This plate carries everything on an 80 g racing quadcopter. Datum: its centre, nose toward -y.

- Four motors stand on top at (±37.1, ±37.1), each on four M2 screws from below on a 9 mm circle. The pattern is turned 9° from the axes, anticlockwise where x and y have the same sign, otherwise clockwise.
- Motor threads are 1.6 mm deep, and screw tips must end flush. Stock screws are 4 mm long. A 2.9 mm clip and the shaft's end hang up to 1.5 mm below each motor.
- Circuit boards: M2 at 16 x 16 mm.
- Canopy pattern: M2 at (±18, 0) and (0, ±18), with posts 4 mm across flats on all but (0, -18), which stays empty.
- A 10 mm battery strap passes through the middle.

Each motor lifts 1.2 N. A 1 m fall puts about 40 N on each. Propellers blow down on the plate, so keep it narrow. We can't cut carbon laminate. 3,000 a year.

The 4 mm screws and 1.6 mm threads set the thickness at 2.4 mm. With carbon ruled out, FR4 is the stiff sheet that a circuit-board line drills and routes. The weave runs along the arms, where the bending is.

The arms are 3.4 mm wide. From deck to motor axis is 39 mm, so 40 N gives 40 x 39 / 3.26 = 480 MPa in a bare arm, about the laminate's limit. Braces 1.5 mm wide therefore link neighbouring motor pads and run back to the deck, at little cost in blocked air. A fall test must confirm the strength.

Each pad follows its four screws as lobes, with 1.15 mm round each hole, and a 4 mm hole clears shaft and clip. Two slots, 10.5 x 2 mm, take the strap between the board screws and leave 2 mm to the deck's edge. Inside corners are rounded to 1 mm for the router and against cracks.

CAD program (CadQuery, mm):

```python
"""Frame plate."""

import math
import cadquery as cq

SCREW_HOLE = 2.1
WHEELBASE, PLATE_T = 105, 2.4
ARM_L = WHEELBASE / 2
MOTOR_XY = ARM_L / math.sqrt(2)
ARM_W = 3.4
BRACE_W, NECK_W = 1.5, 2.6
DECK_W, CORNER_R = 21, 1
BRACE_MID, BRACE_END = 35.9, (33, 39.3)  # the braces bow inward
BOSS_AT, BOSS_D = 18, 5.2  # 25.5 canopy pattern, set on its corner
MOUNT_PCD, MOUNT_TURN = 9, 9  # 4 x M2 on a 9 mm circle, the mount of 11xx motors
PAD_LOBE_R, PAD_VALLEY_R = 2.2, 2.5
CLIP_HOLE = 4
STACK_PITCH = 16  # 16 x 16 M2 stack standard
STRAP_X, STRAP_SLOT = 7.5, (10.5, 2)  # slots for a 10 mm battery strap
ROTORS = {1: (-1, 1, -1, 154, 60), 2: (-1, -1, 1, 23, -8), 3: (1, 1, 1, 69, 35), 4: (1, -1, -1, 139, 38)}


def polar(radius, angle):
    return radius * math.cos(math.radians(angle)), radius * math.sin(math.radians(angle))


def four_lobes(lobe_r, valley_r):
    """The outline round a motor's four screws."""
    half = MOUNT_PCD / 2 / math.sqrt(2)
    valley_at = half + math.sqrt((lobe_r + valley_r) ** 2 - half ** 2)
    # where a lobe runs into the valley beside it
    share = lobe_r / (lobe_r + valley_r)
    vx, vy = polar(valley_at, 45)
    x, y = MOUNT_PCD / 2 * (1 - share) + vx * share, vy * share
    touch_r, touch_a = math.hypot(x, y), math.degrees(math.atan2(y, x))

    outline = cq.Workplane("XY").moveTo(*polar(touch_r, -touch_a))
    for turn in (0, 90, 180, 270):
        outline = (
            outline
            .threePointArc(polar(MOUNT_PCD / 2 + lobe_r, turn), polar(touch_r, turn + touch_a))
            .threePointArc(polar(valley_at - valley_r, turn + 45), polar(touch_r, turn + 90 - touch_a))
        )
    return outline.close().extrude(PLATE_T)


def motor_place(rotor, z=0):
    sx, sy = ROTORS[rotor][:2]
    return cq.Location(cq.Vector(sx * MOTOR_XY, sy * MOTOR_XY, z), cq.Vector(0, 0, 1), sx * sy * MOUNT_TURN)


def bar(length, width, turn):
    return cq.Workplane("XY").rect(length, width).extrude(PLATE_T).rotate((0, 0, 0), (0, 0, 1), turn)


def frame_outline():
    """The wires of the frame, with its inside corners rounded."""
    frame = cq.Workplane("XY").rect(DECK_W, DECK_W).extrude(PLATE_T)
    for turn in (45, -45):
        frame = frame.union(bar(WHEELBASE, ARM_W, turn))
    for turn in (0, 90):
        frame = frame.union(bar(2 * BRACE_MID, BRACE_W, turn))
        frame = frame.union(bar(2 * BOSS_AT, NECK_W, turn))
    (x, y), half = BRACE_END, BRACE_W / 2
    brace = (
        cq.Workplane("XY")
        .polyline([(-x, y - half), (0, BRACE_MID - half), (x, y - half), (x + 4, y + half), (x, y + half),
                   (0, BRACE_MID + half), (-x, y + half), (-x - 4, y + half)])
        .close()
        .extrude(PLATE_T)
    )
    for turn in (0, 90, 180, 270):
        frame = frame.union(brace.rotate((0, 0, 0), (0, 0, 1), turn))
    frame = frame.union(cq.Workplane("XY").polarArray(BOSS_AT, 0, 360, 4).circle(BOSS_D / 2).extrude(PLATE_T))
    pad = four_lobes(PAD_LOBE_R, PAD_VALLEY_R).val()
    for rotor in ROTORS:
        frame = frame.union(cq.Workplane(obj=pad.moved(motor_place(rotor))))

    face = frame.faces("<Z").val()
    rim = cq.Face.makeFromWires(face.outerWire()).outerWire()
    wires = [rim.offset2D(CORNER_R)[0].offset2D(-CORNER_R)[0]]
    for wire in face.innerWires():
        window = cq.Face.makeFromWires(wire).outerWire()
        wires.append(window.offset2D(-CORNER_R)[0].offset2D(CORNER_R)[0])
    return wires


motor_centres = [motor_place(rotor).toTuple()[0][:2] for rotor in ROTORS]
motor_screws = [
    (motor_place(rotor) * cq.Location(cq.Vector(*polar(MOUNT_PCD / 2, turn), 0))).toTuple()[0][:2]
    for rotor in ROTORS
    for turn in (0, 90, 180, 270)
]

plate = cq.Workplane("XY").add(frame_outline()).toPending().extrude(PLATE_T)
plate = (
    plate.faces(">Z").workplane(origin=(0, 0, PLATE_T))
    .pushPoints([(-STRAP_X, 0), (STRAP_X, 0)])
    .slot2D(*STRAP_SLOT, 90)
    .cutThruAll()
)
plate = (
    plate.faces(">Z").workplane(origin=(0, 0, PLATE_T))
    .pushPoints(motor_centres)
    .hole(CLIP_HOLE)
    .pushPoints(motor_screws)
    .hole(SCREW_HOLE)
    .pushPoints([polar(BOSS_AT, turn) for turn in (0, 90, 180, 270)])
    .hole(SCREW_HOLE)
    .pushPoints([(sx * STACK_PITCH / 2, sy * STACK_PITCH / 2) for sx in (-1, 1) for sy in (-1, 1)])
    .hole(SCREW_HOLE)
)

result = plate
```
